An earthed guard closes the middle of a power backplane's rear and joins its tray to the shelf's cover. Positions in mm: x from the middle, y up from the tray's underside.
1. It lies against the tray's rear flange, which is 14 high and reaches x ±142. M4 threads there: x ±43 and ±130, y 8.
2. The cover is screwed to it from behind with M4 screws at x ±46, y 80.5. Nobody can hold a nut in front.
3. Live 48 V conductors cross its plane. One spans x -134.8 to -61.2 with its underside at y 21.6; the other spans x 61.2 to 134.8 with its underside at y 52.6. Stay 3 mm clear.
4. Bond it to the tray through its screws.
5. It carries no module load. Air -40 to 65 °C.
6. 2,000 a year, without a press tool.

The two live conductors draw the outline. A low strip, 286 mm wide, covers the tray's flange and stops at y 18, which leaves 3.6 mm under the lower conductor. A tongue 108 mm wide rises between the two conductors to y 89.5, with 7.2 mm free on each side.

With nothing to fold, a flat piece of 1.6 mm DC01 steel from the turret punch is enough. Zinc plating protects it and still lets toothed washers bite through for the bond. Four 4.5 mm holes take the tray's screws.

The cover's screws need threads that nobody has to hold, so the tongue has two extruded and tapped collars pointing forward. Sheet and collar together give 2.9 mm of thread, about four turns of M4. Outer corners are cut by 2 mm and the cut edges broken by 0.2 mm, since hands and wires pass them.

The model, in FreeCAD:

```python
"""Rear plate."""

import FreeCAD as App
import Part
from FreeCAD import Vector

SIDES = (-1, 1)
SHEET = 1.6
CORNER = 2
EDGE_BREAK = 0.2                            # brushed off the cut edges of tray and rear plate, which are too long to tumble
THREAD, COLLAR_H, SCREW_HOLE = 4, 1.3, 4.5
REAR_HOLE_Y = 8
PLATE_SCREWS = [(s * x, REAR_HOLE_Y) for x in (130, 43) for s in SIDES]
PLATE_HALF, PLATE_Y, TONGUE_HALF, TONGUE_Y = 143, (-1.5, 18), 54, 89.5
TONGUE_HOLES = [(s * 46, 80.5) for s in SIDES]


def rear_plate_outline():
    low, high = PLATE_Y
    right = [(PLATE_HALF - CORNER, low), (PLATE_HALF, low + CORNER), (PLATE_HALF, high - CORNER),
             (PLATE_HALF - CORNER, high), (TONGUE_HALF, high), (TONGUE_HALF, TONGUE_Y - CORNER),
             (TONGUE_HALF - CORNER, TONGUE_Y)]
    return right + [(-x, y) for x, y in reversed(right)]


def cylinders(points, diameter, height):
    return [Part.makeCylinder(diameter / 2, height, Vector(x, y, 0)) for x, y in points]


def edges_at(shape, z):
    return [e for e in shape.Edges if all(abs(v.Z - z) < 1e-6 for v in e.Vertexes)]


outline = [Vector(x, y, 0) for x, y in rear_plate_outline()]
plate = Part.Face(Part.makePolygon(outline + outline[:1])).extrude(Vector(0, 0, SHEET))
plate = plate.cut(cylinders(PLATE_SCREWS, SCREW_HOLE, SHEET))
plate = plate.makeChamfer(EDGE_BREAK, edges_at(plate, 0) + edges_at(plate, SHEET))

# extruded collars and their tapped holes, with their rims broken
top = SHEET + COLLAR_H
plate = plate.fuse(cylinders(TONGUE_HOLES, THREAD + SHEET, top))
plate = plate.cut(cylinders(TONGUE_HOLES, THREAD, top)).removeSplitter()
rims = edges_at(plate, top) + [
    e for e in edges_at(plate, 0)
    if isinstance(e.Curve, Part.Circle) and abs(e.Curve.Radius - THREAD / 2) < 1e-6
]
plate = plate.makeChamfer(EDGE_BREAK, rims)

result = plate
Part.show(result)
```
